Background: this frame ties the front of a rover's deck to its welded aluminium tub. Positions are forward of the rover's middle / to each side, in mm.

- Outer corners: 700/140, 620/220, 620/345, 540/425. The tub's nose and side walls (at 220) are welded below.
- At 318 it meets lengthwise bars, 16 deep, at 193 to 233 and 400 to 425 to the side; welded, flush.
- A 6 thick cross rib is welded below at 360.
- Damper lugs below, at 360/355, push up with 3.4 kN a side at full bump, bump rubber not counted.
- M5 threads for rails at 341/412.5, 385/309 and 385/341; M6 for the arch at 440/215, 602/285 and 434/412.5; all on both sides.
- Leads rise through the middle, 490 to 540 forward.
- Outdoor use; 20 needed yearly.

Many welds and threads lie in one plane, so a single plate replaces a fabricated ring of bars. It is 16 mm 6061-T6, as deep as the bars it meets, and gives M6 screws 16 mm of thread. The laser cuts the outline and three windows. Holes are drilled and tapped after welding, because the heat moves them.

What remains follows the joints: 40 mm strips in line with the inner bars and ahead of the side windows, 24 mm at the nose, and 25 mm along the edges.

Between inner bar and damper the plate narrows to 30 mm, centred on the rib. Alone, as a cantilever, that strip would see 3,400 N × 105 mm / 1,280 mm³ = 279 MPa at its inner end, more than welded 6061 stands. The rib has to share the load, so the strip lies directly over it. Round the lugs the plate widens again to 84 mm.

The part in FreeCAD (millimetres):

```python
"""Front frame. x = 0 is the rover's middle and -x is forward; z = 0 is the plate's underside."""

import math
import FreeCAD as App
import Part
from FreeCAD import Vector

TUB_X = 700
TUB_Y = 220
TUB_CORNER = 80
FRAME_T = 16
DECK_X, DECK_Y, FRAME_X, EDGE_W, SILL_Y = 620, 425, 318, 25, (193, 233)
FRONT_BAND_X, WING_WINDOW_X, END_BAR_W = (345, 375), 402, 40
BAND_NOTCH_Y = (250, 322)  # the front frame is cut back to its rib between sill and damper
EDGE_Y = DECK_Y - EDGE_W / 2
HOOD_BOLTS, ARCH_BOLTS = [(-440, 215), (-602, 285)], [(-434, EDGE_Y)]
SIDE_RAIL_X = (-325, 280)
FRONT_RAIL_X = -385
FRONT_RAIL_Y = 325
FOOT_PITCH = 32


def both(points):
    """The points and their mirror images on the other side."""
    return [(x, k * y) for x, y in points for k in (1, -1)]


def mirrored(half):
    """A whole outline from its +y half."""
    return [*half, *((p[0], -p[1], *p[2:]) for p in reversed(half))]


def outline(corners):
    """A face through the corners, rounded where they have a radius."""
    points = [Vector(c[0], c[1], 0) for c in corners]
    bends = []
    for i, c in enumerate(corners):
        p = points[i]
        if len(c) == 2:
            bends.append((p, p, p))
            continue
        r = c[2]
        u = (points[i - 1] - p).normalize()
        v = (points[(i + 1) % len(points)] - p).normalize()
        half = u.getAngle(v) / 2
        start = p + u * (r / math.tan(half))
        middle = p + (u + v).normalize() * (r / math.sin(half) - r)
        end = p + v * (r / math.tan(half))
        bends.append((start, middle, end))
    edges = []
    for i, (start, middle, end) in enumerate(bends):
        edges.append(Part.LineSegment(bends[i - 1][2], start).toShape())
        if len(corners[i]) > 2:
            edges.append(Part.Arc(start, middle, end).toShape())
    return Part.Face(Part.Wire(edges))


TUB_END = [(TUB_X, TUB_Y - TUB_CORNER), (TUB_X - TUB_CORNER, TUB_Y)]
DECK_END = [*TUB_END, (DECK_X, DECK_Y - TUB_CORNER), (DECK_X - TUB_CORNER, DECK_Y)]
SIDE_FOOT_BOLTS = [(x + e * FOOT_PITCH / 2, EDGE_Y) for x in SIDE_RAIL_X for e in (-1, 1)]
FRONT_FOOT_BOLTS = [(FRONT_RAIL_X, FRONT_RAIL_Y + e * FOOT_PITCH / 2) for e in (-1, 1)]
DECK_THREADS = {5: SIDE_FOOT_BOLTS + FRONT_FOOT_BOLTS, 6: HOOD_BOLTS + ARCH_BOLTS}


def tap_deck(x0, x1, y0, y1):
    """The threads of the deck's screws that fall on one member of the frame."""
    return [
        Part.makeCylinder(m / 2, FRAME_T, Vector(x, y, 0))
        for m, points in DECK_THREADS.items()
        for x, y in both(points)
        if x0 < x < x1 and y0 < y < y1
    ]


def flat_frame():
    """The frame under the nose end of the deck."""
    inner, end = DECK_Y - EDGE_W, DECK_X - END_BAR_W
    (near, far), (front, back) = BAND_NOTCH_Y, FRONT_BAND_X
    band = [(FRAME_X, far), (front, far, 6), (front, near, 6), (FRAME_X, near), (FRAME_X, SILL_Y[0]), (front, SILL_Y[0], 6)]
    middle = mirrored([(back, SILL_Y[0], 6), (DECK_X - 8, SILL_Y[0], 6), (TUB_X - 24, 120, 6)])
    wing = [
        (WING_WINDOW_X, far - 26, 6),
        (back, far - 26, 6),
        (back, SILL_Y[1], 6),
        (end, SILL_Y[1], 6),
        (end, inner - 55, 6),
        (end - 55, inner, 6),
        (WING_WINDOW_X, inner, 6),
    ]
    flat = outline([(-x, *rest) for x, *rest in mirrored([*DECK_END, (FRAME_X, DECK_Y), *band])])
    plate = flat.extrude(Vector(0, 0, FRAME_T))
    for window, k in ((middle, 1), (wing, 1), (wing, -1)):
        opening = outline([(-x, k * y, r) for x, y, r in window])
        plate = plate.cut(opening.extrude(Vector(0, 0, FRAME_T)))
    return plate


frame = flat_frame()
for hole in tap_deck(-TUB_X, -FRAME_X, -DECK_Y, DECK_Y):
    frame = frame.cut(hole)

result = frame
Part.show(result)
```
